A small gear on the end of a motor shaft has two jobs: it holds the magnet for the rotor's angle sensor, and it drives a second sensor wheel. Sizes in mm, z along the shaft.
- Shaft end: 4.96 across with a flat 1.98 from the axis, z 28.8 to 30.7, standing on a 14 shoulder. Glue joint.
- Magnet: 6 × 2.5, glued in, from z 31.4. The sensor chip's face is at z 34.9.
- Wheel: 31 teeth, module 0.6, 20°, 14.1 away, teeth from z 30.4 to 32.4.
The shaft gets to about 100 °C and turns at 2,800 rpm. Torque is next to nothing, but the magnet must never slip round. Quantity: 20,000 a year, from a tool that opens straight.

At 14.1 mm and module 0.6 the two gears have 47 teeth together, so this one has 16. Load is negligible; heat and a lasting grip on the magnet decide the material. Glass-filled PPS keeps its size at 100 °C and takes glue, and moulding gives teeth, seat and pocket in one shot.

The seat copies the shaft's flat, so the glue does not have to hold the angle alone. The magnet's pocket is 6.1 mm across and leaves 1 mm of wall under the tooth roots. The gear ends at z 33.6, so the magnet stands 0.3 mm proud and 1 mm from the chip.

A 3.5 mm hole joins seat and pocket and lets air out from under the magnet, which is glued in first. The magnet then shuts the hole, so on the shaft only the flat gets glue, and the seat's air leaves round the rest of the shaft end. Seat and pocket open to opposite ends, and the teeth run the full length, so the tool opens straight. Teeth are thinned by 0.12 mm, and their roots are rounded to 0.15 mm.

The part in build123d (millimetres):

```python
"""Encoder pinion."""

import math
from build123d import *

EDGE = 0.3
CAST_R = 1
PRESSURE_ANGLE = 20
HUB_END = 28.8
SPIGOT_D = 5
SPIGOT_FLAT = 2
SHAFT_END = 30.7
ENC_MODULE = 0.6
PINION_TEETH = 16
ENC_BACKLASH = 0.12
ENC_ROOT_R = 0.15
ENC_MAGNET_Z = 31.4
ENC_HUB_END, PINION_VENT_D, ENC_POCKET_D = 33.6, 3.5, 6.1


def polar(r, degrees):
    return r * math.cos(math.radians(degrees)), r * math.sin(math.radians(degrees))


def half_section(points, rounds=(), radius=CAST_R):
    """The section of a round piece from (radius, z) points; the corners listed in rounds get the casting radius."""
    with BuildSketch(Plane.XZ) as sketch:
        with BuildLine():
            Polyline(*points, close=True)
        make_face()
        if rounds:
            fillet([v for v in sketch.vertices() if any(math.dist((v.X, v.Y), p) < 1e-6 for p in rounds)], radius)
    return sketch.sketch


def flank(module, teeth, shift, thinned, root, tip, steps):
    """(radius, half angle of the tooth in degrees) along an involute flank."""
    alpha = math.radians(PRESSURE_ANGLE)
    base = module * teeth / 2 * math.cos(alpha)
    at_base = (math.pi / 2 + 2 * shift * math.tan(alpha) - thinned / module) / teeth + math.tan(alpha) - alpha
    first, last = (math.sqrt((max(r, base) / base) ** 2 - 1) for r in (root, tip))
    rolls = [first + (last - first) * k / steps for k in range(steps + 1)]
    return [(base * math.hypot(1, t), math.degrees(at_base - t + math.atan(t))) for t in rolls]


def tip_d(module, teeth, shift=0):
    return module * (teeth + 2 + 2 * shift)


def root_d(module, teeth, shift=0):
    return module * (teeth - 2.5 + 2 * shift)


def toothed(teeth, side, root, z):
    """A wheel's outline at height z from one flank, with a tooth on +x."""
    edges = []
    for k in range(teeth):
        middle, after = k * 360 / teeth, (k + 1) * 360 / teeth
        rising, falling = ([Vector(*polar(r, middle + way * a), z) for r, a in side] for way in (-1, 1))
        for run in (rising, falling):
            edges += [Edge.make_three_point_arc(*run[i:i + 3]) for i in range(0, len(run) - 1, 2)]
        edges.append(Edge.make_three_point_arc(rising[-1], (*polar(side[-1][0], middle), z), falling[-1]))
        feet = [Vector(*polar(root, a), z) for a in (middle - side[0][1], middle + side[0][1], after - side[0][1])]
        if side[0][0] > root + 1e-6:
            edges += [Edge.make_line(feet[0], rising[0]), Edge.make_line(falling[0], feet[1])]
        edges.append(Edge.make_three_point_arc(feet[1], (*polar(root, (middle + after) / 2), z), feet[2]))
    return Face(Wire(edges))


def spur_outline(module, teeth, shift, backlash, z=0):
    root, tip = root_d(module, teeth, shift) / 2, tip_d(module, teeth, shift) / 2
    return toothed(teeth, flank(module, teeth, shift, backlash, root, tip, 4 if teeth < 20 else 2), root, z)


def moulded_outline(teeth, z):
    """An encoder gear's outline, with rounded roots."""
    outline = spur_outline(ENC_MODULE, teeth, 0, ENC_BACKLASH, z)
    return outline.fillet_2d(ENC_ROOT_R, [v for v in outline.vertices() if math.hypot(v.X, v.Y) < root_d(ENC_MODULE, teeth) / 2 + 1e-4])


seat, pocket, vent, floor = SPIGOT_D / 2, ENC_POCKET_D / 2, PINION_VENT_D / 2, SHAFT_END + 0.1
with BuildPart() as pinion:
    extrude(moulded_outline(PINION_TEETH, HUB_END), amount=ENC_HUB_END - HUB_END, dir=(0, 0, 1))
    with BuildSketch(Plane.XY.offset(HUB_END)):
        Circle(seat)
        with Locations((SPIGOT_FLAT, 0)):
            Rectangle(SPIGOT_D, SPIGOT_D, align=(Align.MIN, Align.CENTER), mode=Mode.SUBTRACT)
    extrude(amount=floor - HUB_END, mode=Mode.SUBTRACT)
    revolve(half_section([
        (0, HUB_END), (seat + EDGE, HUB_END), (vent, HUB_END + seat + EDGE - vent),
        (vent, ENC_MAGNET_Z), (pocket, ENC_MAGNET_Z), (pocket, ENC_HUB_END - EDGE), (pocket + EDGE, ENC_HUB_END), (0, ENC_HUB_END),
    ]), Axis.Z, mode=Mode.SUBTRACT)

result = pinion.part
```
